Two circuit boards, stacked, need a floor inside a foam aircraft pod. Design the floor.

With x aft from the nose and y from the centreline, the pod's two halves close on it with slots 1.5 mm high and 3.2 mm deep. The bottoms of the slots taper from y = ±32 at x = 171 to y = ±28 at x = 250. The boards stand on 4 mm spacers with M3 screws from below: four on a 30.5 mm square centred at x = 222, and two at x = 176, y = ±18. The battery's plug is pushed on by hand at x = 177, between those two.

Boards and leads weigh 65 g; a 10 g landing makes that 6.5 N. Keep it light, and don't let it conduct. 300 a year.

A flat, light, insulating plate at 300 a year is a job for laser-cut plywood. It's 1.5 mm thick to fill the slots, and its outline follows their taper, so it can't slide aft. The corners have a 2 mm radius.

Six 3.4 mm holes take the M3 screws. Two windows, 20 x 34 and 18 x 40 mm, remove over a quarter of the area. I place them so that every screw still sits in a strip running across to both slots.

In a landing each side carries 3.3 N, some 11 mm inside its slot: 36 N mm. The two strips under the square of four screws, less their holes, have a section modulus of about 9 mm³, so the stress is near 4 MPa even without the front strip's help. That needs the plywood's face grain to run across, from slot to slot, so the cutting order must say so. With three equal plies turned the other way, only the middle one carries, and every strip keeps about a ninth of its strength.

The weak spot is the front strip. It's 11 mm wide, less a 3.4 mm hole, and takes the hand's push on the battery plug. That wants a test with a clumsy user.

CAD program (build123d, mm):

```python
"""Avionics tray."""

from build123d import *

M3_CLEAR = 3.4
TRAY_T = 1.5
AVIONICS_TRAY = [(171, 32), (250, 28)]
STACK_X = 222
STACK_HOLES = 30.5
INLET_SPOTS = [(-46, -18), (-46, 18)]
CUT = Mode.SUBTRACT


class Span(BaseSketchObject):
    """A rectangle between its edges."""

    def __init__(self, u0, u1, v0, v1, radius=0, mode=Mode.ADD):
        face = Face.make_rect(abs(u1 - u0), abs(v1 - v0)).moved(Pos((u0 + u1) / 2, (v0 + v1) / 2))
        super().__init__(face.fillet_2d(radius, face.vertices()) if radius else face, 0, None, mode)


class Outline(BaseSketchObject):
    """A polygon with rounded corners; mirrored closes a half outline about the first axis."""

    def __init__(self, points, radius=0, mirrored=False, mode=Mode.ADD):
        points = [*points, *((u, -v) for u, v in reversed(points))] if mirrored else list(points)
        area = sum(a[0] * b[1] - b[0] * a[1] for a, b in zip(points, points[1:] + points[:1]))
        face = Face(Wire.make_polygon(points if area > 0 else points[::-1]))
        super().__init__(face.fillet_2d(radius, face.vertices()) if radius else face, 0, None, mode)


STACK_SPOTS = [(x * STACK_HOLES / 2, y * STACK_HOLES / 2) for x in (-1, 1) for y in (-1, 1)]

with BuildPart() as tray:
    with BuildSketch():
        Outline(AVIONICS_TRAY, 2, mirrored=True)
        with Locations((STACK_X, 0)):
            RectangleRounded(20, 34, 6, mode=CUT)
            with Locations(STACK_SPOTS + INLET_SPOTS):
                Circle(M3_CLEAR / 2, mode=CUT)
        Span(STACK_X + INLET_SPOTS[0][0] + 6, STACK_X - 22, -20, 20, 6, mode=CUT)
    extrude(amount=TRAY_T)

result = tray.part
```
